Ten times a year we need a pull knob for a hand-worked gripper. The user pulls it to tighten five lines at once.

Datum: the knob's upright axis, at the level of the gripper's underside; the lines come from -x.
- Five nylon lines, 0.7 mm thick, arrive side by side at z 4.5 in a band 3.5 mm wide.
- They loop down round a tapered plug, and their tails leave toward -x above the incoming lines.
- The plug is 3.7 mm wide and tapers by 8° a side. Its thick end has a radius of 0.8 mm, centred at z 1.9; its nose has a radius of 0.44 mm, centred at z 4.5. It goes in from below and needs 0.6 mm of further upward travel.
- It must grip the lines under 27 N, yet allow resetting before it is glued.
- Height: within z 0 to 9. Indoor use.

The knob has to be a wedge socket, since the plug tightens as the lines pull it upward. Its pocket walls follow the plug's 8° taper at a distance of 0.5 mm, which squeezes the 0.7 mm lines. The pocket is 3.9 mm wide, 0.2 mm clear of the band on each side, and open from below.

Its roof is at z 6.24: the nose, one line over it, and 0.6 mm for the plug to draw tighter. A slot in the front, from z 4.15 to the roof, passes lines and tails and gives access for levering the plug out. Where the lines turn down, the sill has a 0.5 mm radius so that it doesn't cut them.

The outside is a plain cylinder, 6 mm across and 7.5 mm high. That leaves about 1 mm beside the pocket but only 0.65 mm at its lower corners, the place to watch in a pull test. Solid PLA, filament-printed top down, puts the spreading force along the layers.

CAD program (CadQuery, mm):

```python
"""Knob. The pull knob, a wedge socket: the cables come in at the front, go down round the plug, and their tails come out above them."""

import math
import cadquery as cq

HEIGHT = 9
REAR_ANGLE, REAR_ROOT, REAR_START = 44, 15.5, 2
SIDE_ANGLE, SIDE_ROOT = 117, 18
FRONT_ANGLE, FRONT_ROOT = 180, 19
FIT = 0.2  # on each side of what drops in
CABLE_Z = HEIGHT / 2
CABLE_D = 0.7
SIDE_BEND = 3
REAR_BEND = 4
KNOB_D = 6
KNOB_HEIGHT = 7.5
PLUG_Z = 1.9  # the middle of its thick end
PLUG_RADIUS = 0.8  # of its thick end
PLUG_LENGTH = 2.6  # between the middles of its round ends
PLUG_TAPER = 8  # degrees a side, under the angle of friction
PLUG_GAP = 0.5  # what the line is squeezed to on each flank
PLUG_TRAVEL = 0.6  # left for it to draw tighter
POCKET_FILLET = 0.4
SILL_RADIUS = 0.5  # where the cables turn down
FINGERS = [  # start, angle, root, bend, lane
    (REAR_START, REAR_ANGLE, REAR_ROOT, REAR_BEND, 2 * CABLE_D),
    (0, SIDE_ANGLE, SIDE_ROOT, SIDE_BEND, CABLE_D),
    (0, FRONT_ANGLE, FRONT_ROOT, None, 0),
    (0, -SIDE_ANGLE, SIDE_ROOT, SIDE_BEND, -CABLE_D),
    (REAR_START, -REAR_ANGLE, REAR_ROOT, REAR_BEND, -2 * CABLE_D),
]
BAND_WIDTH = len(FINGERS) * CABLE_D
TAPER = math.radians(PLUG_TAPER)
PLUG_NOSE = PLUG_RADIUS - PLUG_LENGTH * math.sin(TAPER)


def flank(z, gap=0.0):
    """How far the plug's flank, or a wall so far off it, lies from the knob's axis at height z."""
    return (PLUG_RADIUS + gap) / math.cos(TAPER) - (z - PLUG_Z) * math.tan(TAPER)


roof = PLUG_Z + PLUG_LENGTH + PLUG_NOSE + CABLE_D + PLUG_TRAVEL
sill, width = CABLE_Z - CABLE_D / 2, BAND_WIDTH + 2 * FIT

# The tapered pocket, open from below
mouth, throat = (
    cq.Sketch().rect(2 * flank(z, PLUG_GAP), width).vertices().fillet(POCKET_FILLET)
    for z in (0, sill)
)
pocket = cq.Workplane("XY").placeSketch(mouth, throat.moved(cq.Location((0, 0, sill)))).loft()

# The room over the plug's nose, and the slot for cables and tails with its round sill
room = cq.Workplane("XY").workplane(offset=sill).placeSketch(throat).extrude(roof - sill)
setback = SILL_RADIUS * math.tan((math.pi / 2 + TAPER) / 2)  # from the sill's corner to its round
round_end = sill - setback * math.cos(TAPER)
slot = (
    cq.Workplane("XZ")
    .moveTo(-KNOB_D, sill)
    .lineTo(-flank(sill, PLUG_GAP) - setback, sill)
    .tangentArcPoint((-flank(round_end, PLUG_GAP), round_end), relative=False)
    .lineTo(-flank(sill - CABLE_D, PLUG_GAP), sill - CABLE_D)
    .lineTo(0, sill)
    .lineTo(0, roof)
    .lineTo(-KNOB_D, roof)
    .close()
    .extrude(width / 2, both=True)
)

result = (
    cq.Workplane("XY")
    .circle(KNOB_D / 2)
    .extrude(KNOB_HEIGHT)
    .cut(pocket)
    .cut(room)
    .cut(slot)
    .edges("|Z")
    .edges("<X")
    .chamfer(SILL_RADIUS)
)
```
